Each gripper jaw ends in a fork that holds a cam roller, made of two 626 ball bearings side by side (6 × 19 × 6 mm each). Design the pin that carries them; with two jaws per gripper we need 400 a year.

Measure from the fork's outer face on the side where the pin enters. The fork is 19.8 mm wide overall, with walls 3.65 mm thick and a 12.5 mm gap. Both walls have an 8 mm H7 hole. In the far one sits a collar with a 6.02 mm bore, flush outside and reaching 0.25 mm into the gap. The inner rings must be held in the middle, off both walls, and nothing may stand out of the fork, as it swings between two plates with little room. The roller normally carries 571 N, and 1,142 N when one jaw takes the whole thrust. The inner rings don't turn on the pin.

One turned piece of 303 stainless both carries the rings and spaces them. Its head is 8.03 mm across for a press fit in the near wall, and 3.9 mm long. Pressed in flush, it reaches 0.25 mm past the 3.65 mm wall and stops the first ring there. The far collar does the same, so 12 mm of bearings sit centred in the 12.5 mm gap.

The shaft is 5.99 mm, a sliding fit for rings that stand still. The total length is 19.3 mm, so its end lies 0.5 mm inside the far face, which is enough for the tolerances.

In the worst case each bearing passes on 571 N about 5 mm from the middle of its support. On a 6 mm shaft that is roughly 135 MPa, which 303 carries without hardening. A 0.6 mm chamfer leads the shaft through both rings and into the collar, and 0.3 mm on the head starts the press fit.

The part in build123d (millimetres):

```python
"""Roller pin. The face of its head is z = 0."""

from build123d import *

LEAD_IN = 0.3
JAW_W = 19.8
ROLLER_T = 6
ROLLER_SEAT_D = 8
ROLLER_PRESS = 0.03
ROLLER_PIN_D = 5.99  # 6 g6, for inner rings that stand still
ROLLER_PIN_L = 19.3
ROLLER_PIN_CHAMFER = 0.6
ROLLER_COLLAR_L = JAW_W / 2 - ROLLER_T
ON_BASE = (Align.CENTER, Align.CENTER, Align.MIN)

head = ROLLER_SEAT_D + ROLLER_PRESS
with BuildPart() as pin:
    Cylinder(head / 2, ROLLER_COLLAR_L, align=ON_BASE)
    chamfer(pin.edges().filter_by(GeomType.CIRCLE), LEAD_IN)
    Cylinder(ROLLER_PIN_D / 2, ROLLER_PIN_L, align=ON_BASE)
    chamfer(pin.edges().sort_by(Axis.Z)[-1], ROLLER_PIN_CHAMFER)

result = pin.part
```
